- Forms the top of a shelf and the sloping front of the stand below it, on a therapy cart.
- Datum: x along the cart, y from the stand's middle, z from the floor.
- The shelf's top lies at z = 1,030, from x = 314 to 600. From x = 314 the front falls at 60° to a deck at z = 760.
- Two side plates stand 387 mm apart inside and are welded on. A 6 mm end plate lies under the shelf at x = 594 to 600.
- Tray: body 98.5 × 314.5 mm, rim 118 × 334, centred at x = 530; it carries 50 N.
- Screen foot: four M5 at x = 364 and 440, y = ±27, into a 6 mm plate under the shelf that takes its load.
- Cable grommet for a 12 mm hole at x = 337, y = 0.
- Socket: body 19.8 × 59.8 mm at x = 375, y = −100.
- Wiped with disinfectant. 300 a year.

Shelf and front are one surface with one corner, so I make them from one sheet with a single bend. That leaves no seam where liquid could enter at the edge people touch. DC01 of 1.5 mm welds cleanly to the side plates, and the plates below take the heavy loads. Bare, it would rust under the disinfectant, so the stand is painted after welding.

The sheet is 387 mm wide, to sit between the sides. It is bent through 60° with an inside radius of 8 mm. Its lower edge is cut square to the sheet, so it stops 1 mm above the deck at the outer face but only 0.25 mm at the inner one, which is less than a bent sheet may be out. The slope must be made 0.9 mm shorter, so that the whole edge clears the deck by 1 mm.

The tray's opening is 104 × 320 mm with 30 mm corners. The tray drops in with almost 3 mm of play all round, and its rim covers the edge by 7 mm. The strip left at the shelf's end is 18 mm wide and rests on the end plate. The other openings are 5.5 mm holes for the foot, the 12 mm cable hole and a 20 × 60 mm socket window, all cut in the flat.

CAD program (OpenSCAD, mm):

```openscad
// Stand front.

$fn = 96;

DECK = 760; // floor to the deck's top
SHOE_BOLT_CLEAR = 5.5; // clearance hole for M5
STAND_W = 390;
STAND_T = 1.5;
STAND_SLOPE = 60;
STAND_BEND = 8;
SHELF_TOP = 1030;
SHELF_START = 314;
SHELF_END = 600;
STAND_FRONT = SHELF_START - (SHELF_TOP - DECK) / tan(STAND_SLOPE);
STAND_INSIDE = STAND_W - 2 * STAND_T;
DISH_X = 530;
DISH = [104, 320];
DISH_CORNER = 30;
SHOE_BOLTS_X = [364, 440];
SHOE_BOLT_SPAN = 54;
LEAD_HOLE_X = 337;
LEAD_HOLE = 12;
SERVICE_AT = [375, -100];
SERVICE_HOLE = [20, 60];
EPS = 0.01;

function arc(centre, r, from, to, steps = 24) =
    [for (i = [0:steps]) let (a = from + (to - from) * i / steps)
        centre + r * [cos(a), sin(a)]];

module rounded_rectangle(size, r) {
    offset(r = r) square(size - 2 * [r, r], center = true);
}

// A hole down from each place.
module drill(places, d, depth) {
    for (p = places)
        translate([p[0], p[1], p[2] - depth - EPS])
            cylinder(d = d, h = depth + 2 * EPS);
}

// The sheet's side view: the flat shelf, the bend and the slope down to the deck.
module bent_section() {
    outer = STAND_BEND + STAND_T;
    centre = [SHELF_START + outer * tan(STAND_SLOPE / 2), SHELF_TOP - outer];
    foot = [STAND_FRONT + 1 / tan(STAND_SLOPE), DECK + 1];
    inward = [sin(STAND_SLOPE), -cos(STAND_SLOPE)];
    polygon(concat(
        [[SHELF_END, SHELF_TOP]],
        arc(centre, outer, 90, 90 + STAND_SLOPE),
        [foot, foot + STAND_T * inward],
        arc(centre, STAND_BEND, 90 + STAND_SLOPE, 90),
        [[SHELF_END, SHELF_TOP - STAND_T]]
    ));
}

shoe_bolts = [for (x = SHOE_BOLTS_X, side = [-1, 1])
    [x, side * SHOE_BOLT_SPAN / 2, SHELF_TOP]];

module stand_front() {
    difference() {
        rotate([90, 0, 0])
            linear_extrude(height = STAND_INSIDE, center = true)
                bent_section();
        translate([0, 0, SHELF_TOP - STAND_T - EPS])
            linear_extrude(height = STAND_T + 2 * EPS) {
                translate([DISH_X, 0]) rounded_rectangle(DISH, DISH_CORNER);
                translate(SERVICE_AT) rounded_rectangle(SERVICE_HOLE, 2);
            }
        drill(shoe_bolts, SHOE_BOLT_CLEAR, STAND_T);
        drill([[LEAD_HOLE_X, 0, SHELF_TOP]], LEAD_HOLE, STAND_T);
    }
}

stand_front();
```
